- Joins the arm on a steering gearmotor to the arm on a cart's right kingpin, and both pushes and pulls.
- Pins: one in each arm, 220.2 mm apart, with an 8 mm shoulder that leaves 8 mm between the arm's top and the pin's head.
- Each pin runs in a flanged plastic bush, 10 mm outside; the 15 mm flange is 1 mm thick and lies on the arm.
- Motion: the gearmotor's arm, 40 mm long, swings 53° to each side.
- At one lock the line between the pins passes 25 mm from the axis of a 20 mm shaft that stands as high as the link.
- The gearmotor gives up to 44 N·m, which at full lock makes 1.9 kN along the link.
- Open to damp and soil from below; 20 a year.

The force runs straight from pin to pin, so a flat bar will do. I cut it by laser from 6 mm S355 plate and ream both eyes to 10 mm for the pressed bushes. Between the arm and the pin's head there are 8 mm: the flange takes 1 and the bar 6, which leaves 1 mm, half of it taken by the bush's end.

The shaft beside it limits the width. At 22 mm wide, half the bar and half the shaft take 21 of the 25 mm, so 4 mm remain at full lock.

Strength is no issue. Beside an eye (22 - 10) x 6 = 72 mm² are left, and 1.9 kN makes 26 MPa. In push the bar would buckle over its thin side at about 17 kN. The ends are round about the pins, so they sweep no more room than the bar is wide.

CAD program (build123d, mm):

```python
"""Drag link."""

import math
from build123d import *

SIDES = (1, -1)  # left, right
PLATE = 6
FRONT_Y = 118
REAR_Y = 1075
KINGPIN_X = 42
STEER_Y, ARM_L, PITMAN_L, DRAG_SWING = 335, 60, 40, 16  # the linkage gears down 1.5 to 1; both its arms stand square to the drag link
TOE = math.atan2(KINGPIN_X, REAR_Y - FRONT_Y)  # Ackermann: the arms' lines meet at the rear axle
TRACK_X, TRACK_Y = KINGPIN_X + ARM_L * math.sin(TOE), FRONT_Y - ARM_L * math.cos(TOE)
DRAG_X, DRAG_Y = math.cos(math.radians(DRAG_SWING)), math.sin(math.radians(DRAG_SWING))
LINK_PINS = [(-PITMAN_L * DRAG_X, STEER_Y + PITMAN_L * DRAG_Y), (-KINGPIN_X - ARM_L * DRAG_X, FRONT_Y + ARM_L * DRAG_Y), (-TRACK_X, TRACK_Y), (TRACK_X, TRACK_Y)]
DRAG_L = math.dist(*LINK_PINS[:2])
LINK_W = 22
LINK_EYE = 10
UP = (Align.CENTER, Align.CENTER, Align.MIN)
CUT = Mode.SUBTRACT


def pair(apart, about=(0, 0)):
    return [(about[0] + s * apart / 2, about[1]) for s in SIDES]


def rounds(d, z0, z1, spots=((0, 0),), plane=Plane.XY, mode=Mode.ADD):
    with Locations(*[plane.location * Pos(x, y, min(z0, z1)) for x, y in spots]):
        Cylinder(d / 2, abs(z1 - z0), align=UP, mode=mode)


def holes(d, spots=((0, 0),), plane=Plane.XY, z0=-1, z1=20):
    rounds(d, z0, z1, spots, plane, CUT)


length = DRAG_L

with BuildPart() as bar:
    with BuildSketch():
        SlotCenterToCenter(length, LINK_W)
    extrude(amount=PLATE)
    holes(LINK_EYE, pair(length))

result = bar.part
```
